A double gear in an actuator turns at about 3 rpm on a fixed pin between two steel plates. This is the pin.

- Datum: the lower plate's upper face.
- Both plates are 2 mm thick and 18.4 mm apart, with reamed 5.00 mm holes in line.
- The gear has a 5.00 mm bore and is 14 mm long. Its lower face must run 1.2 mm above the datum, with 0.1 mm of that as play.
- A loose spacer, 3 mm long with a 5.3 mm bore, sits on the pin between the gear and the upper plate.
- The gear's lowest teeth have a root diameter of 9.2 mm. A neighbouring wheel overlaps them from 1.3 mm upwards.
- At stall the gear is pushed sideways with 330 N at 4.5 mm and 120 N at 10.1 mm.
- The pin is fixed in the lower plate first; the upper plate is then lowered over it.
- Grease for life, -30 to +50 °C.
- 20,000 a year.

Once its upper end bears on its plate, the pin is a beam on two supports 20.4 mm apart. If both forces point the same way, the moment is about 1,630 N mm, which gives 1,630/11.9 = 137 N/mm² in a 4.95 mm pin. But the upper end has 0.05 mm of play, and until it touches, the foot alone holds the pin. With the chamfer asked for below, the plate's hole grips only from 0.3 mm below the datum, so the moment there is up to 330 × 4.8 + 120 × 10.4 = 2,832 N mm, which gives 2,832/12.5 = 227 N/mm² in the 5.03 mm foot. Case-hardened 16MnCr5, whose core yields at about 600 N/mm², carries that and gives the gear a hard surface to slide on.

A shoulder of 7.5 mm, 1.1 mm high, sets the gear's height and leaves the 0.1 mm of play. It also stops the pin when it is pressed in. It stays within the gear's root circle and below the neighbouring wheel. Cold heading forms it without cutting the whole pin down from thicker bar.

Two diameters are then ground. The foot is 5.03 mm and grips the lower plate. Everything above the shoulder is 4.95 mm, so the gear turns freely and the upper plate slips on. Both ends have 0.3 mm chamfers.

Grinding can't leave a sharp inner corner, so the two at the shoulder have radii of at most 0.2 mm. Against sharp-edged holes, these would hold the shoulder up to 0.2 mm off the plate and the gear as far off the shoulder, which is more than its 0.1 mm of play. The designers of the lower plate and the gear are therefore asked for 0.3 mm chamfers on the plate's hole and the gear's bore, where they face the shoulder. With the chamfer at its own end, the foot still grips the plate over 1.4 mm.

The part in build123d (millimetres):

```python
"""Second gear pin."""

import math
from build123d import *

def polar(centre, radius, angle):
    return (centre[0] + radius * math.cos(math.radians(angle)), centre[1] + radius * math.sin(math.radians(angle)))


STROKE_OUT = 42.5
RACK_X = -32 - STROKE_OUT
RACK_MODULE = 1
FIRST_TOOTH = 55.6
TIP_Y = -4.7
PITCH_Y = TIP_Y - RACK_MODULE
PLATE_T = 2
LEAD_IN = 0.3
CORNER_R = 0.2  # the most that grinding may leave at the shoulder; 0.3 chamfers on the lower plate's hole and the gear's bore clear it
MID_Z = 13.3
TOP_Z = 33.7
MID_TOP = MID_Z + PLATE_T
RACK_PINION, RACK_SHIFT = 14, 0.3
STAGES = [(1, 11, 34), (0.6, 14, 50), (0.5, 15, 54), (0.5, 15, 44), (0.5, 16, 42), (0.5, 18, 46), (0.5, 16, 48)]  # 2346 : 1 in all
STAGE_WAY = [-62, 47.7, 104.8, 0, -45, 10, 30]  # direction from the wheel's axis to its pinion's
AXES = [(30, PITCH_Y + RACK_MODULE * (RACK_PINION / 2 + RACK_SHIFT))]
PHASES = [math.degrees((AXES[0][0] - RACK_X - FIRST_TOOTH - math.pi * RACK_MODULE / 2) / (-RACK_MODULE * RACK_PINION / 2)) - 90]
for (module, pinion_teeth, wheel_teeth), way in zip(STAGES, STAGE_WAY):
    AXES.append(polar(AXES[-1], module * (pinion_teeth + wheel_teeth) / 2, way))
    PHASES.append(way + 180 - (180 - wheel_teeth * (way - PHASES[-1])) / pinion_teeth)
OUTPUT, SECOND, THIRD, FOURTH, MODULE_OUT, SLIDING, FIRST, MOTOR = AXES
GEAR_PLAY, PIN_GRIP = 0.05, 0.03  # bores and plates have the nominal size; a pin is ground under it where it runs, and over it at its foot
PIN_D = {SECOND: 5, THIRD: 4, FOURTH: 3}
PEDESTAL = {SECOND: (7.5, 1.1), THIRD: (6.4, 7), FOURTH: (5.6, 9)}  # diameter and height of the shoulder on which each pin stands on the lower plate


def outline(points, inset=0):
    """A polygon, moved in by inset; a third number rounds that corner."""
    with BuildSketch() as sketch:
        corners = [p[:2] for p in points]
        turning = sum(a[0] * b[1] - b[0] * a[1] for a, b in zip(corners, corners[1:] + corners[:1]))
        Polygon(*(corners if turning > 0 else corners[::-1]), align=None)
        if inset:
            offset(amount=-inset, kind=Kind.INTERSECTION)
        for x, y, *radius in points:
            if radius:
                fillet(sketch.vertices().sort_by_distance((x, y, 0))[0], max(radius[0] - inset, 1.2) if inset else radius[0])
    return sketch.face()


def turned(profile, mode=Mode.ADD):
    """Revolves a half section (radius, z) about z."""
    return revolve(Plane.XZ * outline(profile), Axis.Z, mode=mode)


UPPER_POST_L = TOP_Z - MID_TOP


def pin_profile(d, shoulder, height, length, stock=0):
    """Half section of a pin whose shoulder stands on one plate and whose ends lie in two; stock is what the ends still have to lose in grinding, here nothing."""
    foot, r, low, top = (d + PIN_GRIP) / 2 + stock, (d - GEAR_PLAY) / 2 + stock, -PLATE_T, length + PLATE_T
    return [(0, low), (foot - LEAD_IN, low), (foot, low + LEAD_IN), (foot, 0, CORNER_R), (shoulder / 2, 0), (shoulder / 2, height), (r, height, CORNER_R), (r, top - LEAD_IN), (r - LEAD_IN, top), (0, top)]


GEAR_PIN_SIZES = {axis: (d, *PEDESTAL[axis], UPPER_POST_L) for axis, d in PIN_D.items()}
sizes = GEAR_PIN_SIZES[SECOND]

with BuildPart() as pin:
    turned(pin_profile(*sizes))

result = pin.part
```
